A 383 kg robot runs on steel chain tracks, which would slip on tiles and chip stair edges. Every link needs a tread.

Each link is a stainless slat 36.6 mm long in the direction of travel, 114.3 mm wide and 3 mm thick, at 38.1 mm pitch. Take the middle of its outer face as datum. Hinge knuckles 30 mm wide lie at both long edges. They start 12.5 mm from the middle and come within 0.5 mm of the outer face's level.

At worst, on a stair's edge, a single tread takes a whole track's peak pull, 2,100 N, and half the robot's weight. Treads may stand up to 15 mm high. They meet wet stone, mud and broken glass. A worn one may be changed together with its link. With 144 on each robot, that's 5,760 a year.

At 5,760 a year a simple compression mould pays for itself. I press natural rubber straight on to the blasted and primed link and vulcanise it there, so no screw or rivet comes near the floor. The bond covers about 3,600 mm². At 2,100 N it shears at 0.6 MPa, which a vulcanised bond takes easily.

The foot is 33 × 114 mm, nearly the whole slat, and leaves 5 mm to the next cleat. Over a height of 13 mm it tapers to 21 × 106 mm. The slopes let it out of the mould and give a broad root, so the block leans less when it catches a stair's edge.

In the middle of each long side a notch 30 mm wide takes the foot back to 14 mm from the centre. It keeps the rubber off the hinge knuckles and runs out halfway up the flank.

The model, in CadQuery:

```python
"""Track cleat."""

import cadquery as cq

CLEAT_H = 13

cleat = (
    cq.Workplane("XY")
    .rect(33, 114)
    .workplane(offset=CLEAT_H)
    .rect(21, 106)
    .loft(ruled=True)
)

for flank in (-18, 18):  # clear of the hinges' knuckles
    notch = (
        cq.Workplane("XY", origin=(flank, 0, 0))
        .rect(8, 30)
        .workplane(offset=CLEAT_H)
        .rect(10, 34)
        .loft(ruled=True)
    )
    cleat = cleat.cut(notch)

result = cleat
```
